The drive motor's leads climb through the middle of a steering gear that turns 90 degrees each way. We want the bundle anchored to the gear, so that all the twisting happens in the free length above. One per truck, 300 a year.

Use the steering axis and the gear's underside as datum. The gear is 15 mm thick round its 70 mm bore and has two M4 threads in its underside at x = ±42, y = -22. Above it the way runs on, at least 70 mm wide, through a bearing ring that stands still. The bundle is 14 mm thick, runs up the axis and is to be held 27 mm above the underside with a cable tie. Below, the motor's top is 10 mm away, and a bearing cheek begins at y = -38. Allow for a sideways tug of 20 N. The place is enclosed and dry.

The screws are under the gear and the tie point is 12 mm above its bore, inside the bearing ring, so an angle of thin sheet joins the two. I take 2 mm DC01, laser cut, with one bend, then tumbled and zinc plated. Tumbling matters because leads lie against the edges.

The foot is 98 mm long and reaches both screws. With its screw heads it hangs about 4 mm below the gear, inside the 10 mm available, and it ends 6 mm short of the cheek.

The tab is 12 mm wide and stands with its face 8 mm from the axis, so the bundle touches it almost without being pushed aside. It rises to 35 mm, which leaves 8 mm above the tie. A 20 N tug at 27 mm gives 540 N mm, and over a section of 12 × 2²/6 = 8 mm³ that is 68 MPa.

The model, in FreeCAD:

```python
"""Lead bracket. Under the steering gear. Its tab stands in the bore, and the motor's leads are tied to it."""

import math
import FreeCAD as App
import Part
from FreeCAD import Vector

CLEAR = {3: 3.4, 4: 4.5, 5: 5.5, 6: 6.6, 8: 9, 10: 11}  # clearance holes, ISO 273
SKIN = 2
CHEEK_TOP = 329
LEAD_TAB_Y = -8
LEAD_TIE_Z = 356
LEAD_SCREWS = [(-42, -22), (42, -22)]


def polar(r, degrees, about=(0, 0)):
    return about[0] + r * math.cos(math.radians(degrees)), about[1] + r * math.sin(math.radians(degrees))


def bent(start, corner, top, t, r, width):
    """A bent sheet, t thick, with inside radius r: it runs along y from start to the corner, then up to top."""
    y, z = corner
    centre = (y - t - r, z + t + r)

    def at(v, w):
        return Vector(-width / 2, v, w)

    outer = Part.Arc(at(centre[0], z), at(*polar(r + t, -45, centre)), at(y, centre[1]))
    inner = Part.Arc(at(y - t, centre[1]), at(*polar(r, -45, centre)), at(centre[0], z + t))
    section = Part.Wire([
        Part.LineSegment(at(start, z), at(centre[0], z)).toShape(),
        outer.toShape(),
        Part.LineSegment(at(y, centre[1]), at(y, top)).toShape(),
        Part.LineSegment(at(y, top), at(y - t, top)).toShape(),
        Part.LineSegment(at(y - t, top), at(y - t, centre[1])).toShape(),
        inner.toShape(),
        Part.LineSegment(at(centre[0], z + t), at(start, z + t)).toShape(),
        Part.LineSegment(at(start, z + t), at(start, z)).toShape(),
    ])
    return Part.Face(section).extrude(Vector(width, 0, 0))


top, (x, y) = LEAD_TIE_Z - CHEEK_TOP + 8, LEAD_SCREWS[1]
tab = bent(y - 10, (LEAD_TAB_Y, -SKIN), top, SKIN, SKIN, 12)

plate = Part.makeBox(2 * (x + 7), 17, SKIN, Vector(-x - 7, y - 10, -SKIN))
plate = plate.makeFillet(3, [e for e in plate.Edges if e.BoundBox.ZLength > SKIN / 2])
for u, v in LEAD_SCREWS:
    plate = plate.cut(Part.makeCylinder(CLEAR[4] / 2, SKIN + 2, Vector(u, v, -SKIN - 1)))

bracket = tab.fuse(plate).removeSplitter()

result = bracket
Part.show(result)
```
